Design the anchor by which a tall laboratory cabinet is strapped to the wall. Two are used on each cabinet, so 4,000 a year.

It sits on the cabinet's flat, painted back. Take the point midway between its two M5 nuts as datum. The nuts are one above the other, 33.5 mm up and 33.5 mm down. The cabinet's side edge is 16 mm from their line. A webbing strap 25 mm wide, its width upright, loops through the anchor and pulls straight back toward the wall with up to 200 N. The coiled mains cord is also tied here.

Other equipment stands 80 mm out from the same face, so stay within 60 mm. Indoor air, and hands touch it.

A strap that loops through needs a closed eye, so the piece is a bridge: a strip 21 mm wide and 2 mm thick, bent four times, with a foot at each end. It is laser cut from DC01, tumbled to take off the burrs and zinc plated.

The opening is 37 mm high and 27 mm deep. The 25 mm strap lies flat in it, clear of the bend radii. The bridge stands 29 mm out.

Each leg takes 100 N. With the legs taken as hinged and the pull spread over the strap's width, the bending moment is 100 × (19.5 - 6.25) = 1,325 N mm. On a section modulus of 21 × 2² / 6 = 14 mm³ that gives 95 MPa, below the 140 MPa at which this steel may start to yield. At the edges of the screw heads the feet see less, 100 × 9.25 = 925 N mm.

The 5.5 mm holes sit 13 mm outside the legs, so the screw heads clear the bends. The feet's corners are rounded to 3 mm for hands.

CAD program (FreeCAD, mm):

```python
"""Hook."""

import FreeCAD as App
import Part
from FreeCAD import Vector

HOOK_PITCH = 67
HOOK_OUT = 29
HOOK_T = 2


def edges_at(shape, places):
    """The edges whose centres lie at the given places."""
    return [e for e in shape.Edges if any((e.CenterOfMass - Vector(*p)).Length < 1e-3 for p in places)]


end, leg = HOOK_PITCH / 2 + 9, 20.5

# Folded sheet, lying to the left of the path
near = [(-end, 0), (HOOK_T - leg, 0), (HOOK_T - leg, HOOK_OUT - HOOK_T), (leg - HOOK_T, HOOK_OUT - HOOK_T), (leg - HOOK_T, 0), (end, 0)]
far = [(-end, HOOK_T), (-leg, HOOK_T), (-leg, HOOK_OUT), (leg, HOOK_OUT), (leg, HOOK_T), (end, HOOK_T)]
points = [Vector(-10.5, y, z) for y, z in near + far[::-1]]
section = Part.Face(Part.makePolygon(points + points[:1]))
hook = section.extrude(Vector(21, 0, 0))

# The inside radius is one thickness
outer = [(0, s * (leg - HOOK_T), 0) for s in (-1, 1)] + [(0, s * leg, HOOK_OUT) for s in (-1, 1)]
inner = [(0, s * leg, HOOK_T) for s in (-1, 1)] + [(0, s * (leg - HOOK_T), HOOK_OUT - HOOK_T) for s in (-1, 1)]
hook = hook.makeFillet(2 * HOOK_T, edges_at(hook, outer))
hook = hook.makeFillet(HOOK_T, edges_at(hook, inner))

tips = [(x, y, HOOK_T / 2) for x in (-10.5, 10.5) for y in (-end, end)]
hook = hook.makeFillet(3, edges_at(hook, tips))

for y in (-HOOK_PITCH / 2, HOOK_PITCH / 2):
    hook = hook.cut(Part.makeCylinder(5.5 / 2, HOOK_T, Vector(0, y, 0)))

result = hook
Part.show(result)
```
